In the leg drive of a toy, this gear takes the motion from the motor's worm and passes it to the next gear, and turns on a fixed 2 mm steel pin between two bosses 9.3 mm apart. Heights count along the pin from the lower boss: the acetal worm (single start, module 0.5, pitch radius 3 mm, lead angle 4.8°) lies square to the pin at 2.0 mm up, 9 mm from it; the next gear, of acetal, also 9 mm away, has 26 teeth of module 0.5 with a profile shift of −0.35 from 7.2 to 9.1 mm, and below them a pinion of 6.25 mm diameter that reaches down to 3.75 mm. It delivers up to 0.014 N m, lightly greased, and 400,000 are needed a year.

The centre distances fix the teeth. The wheel has (9 − 3) × 2 / 0.5 = 24, and the pinion 9 × 2 / 0.5 − 26 = 10. The pinion gets a shift of +0.35, which matches its mate and keeps the undercut small.

The wheel is 13 mm across and would run into the next gear's pinion, so its teeth end at 3.0 mm, 0.75 mm below it. With 0.2 mm of end play on each gear, 0.35 mm is left.

The pinion starts 0.6 mm below its mate, so end play can uncover teeth only at the top, by 0.4 mm at most. It carries 0.014 / 0.0025 = 5.6 N, about 20 MPa at the tooth's root. A shoulder thicker than the pinion joins it to the wheel.

The wheel's teeth are straight, so the piece leaves the mould along its axis. The worm's slanted thread then touches only a short patch, which will wear first. PA6 runs better on acetal than acetal on itself. The bore is 2.05 mm.

CAD program (CadQuery, mm):

```python
"""Worm wheel. z = 0 is the height of the worm's axis, 2.0 mm above the lower boss."""

import math
import cadquery as cq

DRAFT = 0.6
FINE = 0.5
SHIFT = 0.35
BACKLASH = 0.05
WHEEL_TEETH = 24
PINION_TEETH = 10
WHEEL_Z, SECOND_Z = (-1.8, 1), (5.2, 7.1)  # the second pinion passes over the worm wheel's teeth, at any end play
END_PLAY = 0.2
GEAR_PLAY = 0.05
PIN_D = 2
LEAD_IN = 0.3


def slope(angle):
    return math.tan(math.radians(angle))


def teeth(module, count, shift, z0, z1):
    """Involute teeth of 20 degrees, the first on +x."""
    pitch, angle = module * count / 2, math.radians(20)
    base, root, tip = pitch * math.cos(angle), pitch + module * (shift - 1.25), pitch + module * min(shift + 1, 1.25)
    thick = module * (math.pi / 2 + 2 * shift * math.tan(angle)) - BACKLASH

    def flank(r, hand, k):
        roll = math.acos(min(base / r, 1))
        turn = hand * (thick / (2 * pitch) + math.tan(angle) - angle - math.tan(roll) + roll) + 2 * math.pi * k / count
        return r * math.cos(turn), r * math.sin(turn)

    middle = (base + tip) / 2
    outline = cq.Workplane("XY", origin=(0, 0, z0)).moveTo(*flank(root, 1, -1))
    for k in range(count):
        outline = (
            outline.lineTo(*flank(root, -1, k))
            .lineTo(*flank(base, -1, k))
            .threePointArc(flank(middle, -1, k), flank(tip, -1, k))
            .lineTo(*flank(tip, 1, k))
            .threePointArc(flank(middle, 1, k), flank(base, 1, k))
            .lineTo(*flank(root, 1, k))
        )
    return outline.close().extrude(z1 - z0)


pinion_z = SECOND_Z[0] - 3 * END_PLAY
post_r = FINE * (PINION_TEETH + 3) / 2
post_h = pinion_z - WHEEL_Z[1]
bore_d = PIN_D + GEAR_PLAY

# a round post, wider by its draft toward the wheel
post = cq.Workplane(obj=cq.Solid.makeCone(post_r + post_h * slope(DRAFT), post_r, post_h, cq.Vector(0, 0, WHEEL_Z[1])))

result = (
    teeth(FINE, WHEEL_TEETH, 0, *WHEEL_Z)
    .union(post)
    .union(teeth(FINE, PINION_TEETH, SHIFT, pinion_z, SECOND_Z[1]))
    # the bore, with a chamfer in its lower mouth
    .faces("<Z")
    .workplane(origin=(0, 0, 0))
    .cskHole(bore_d, bore_d + 2 * LEAD_IN, 90)
)
```
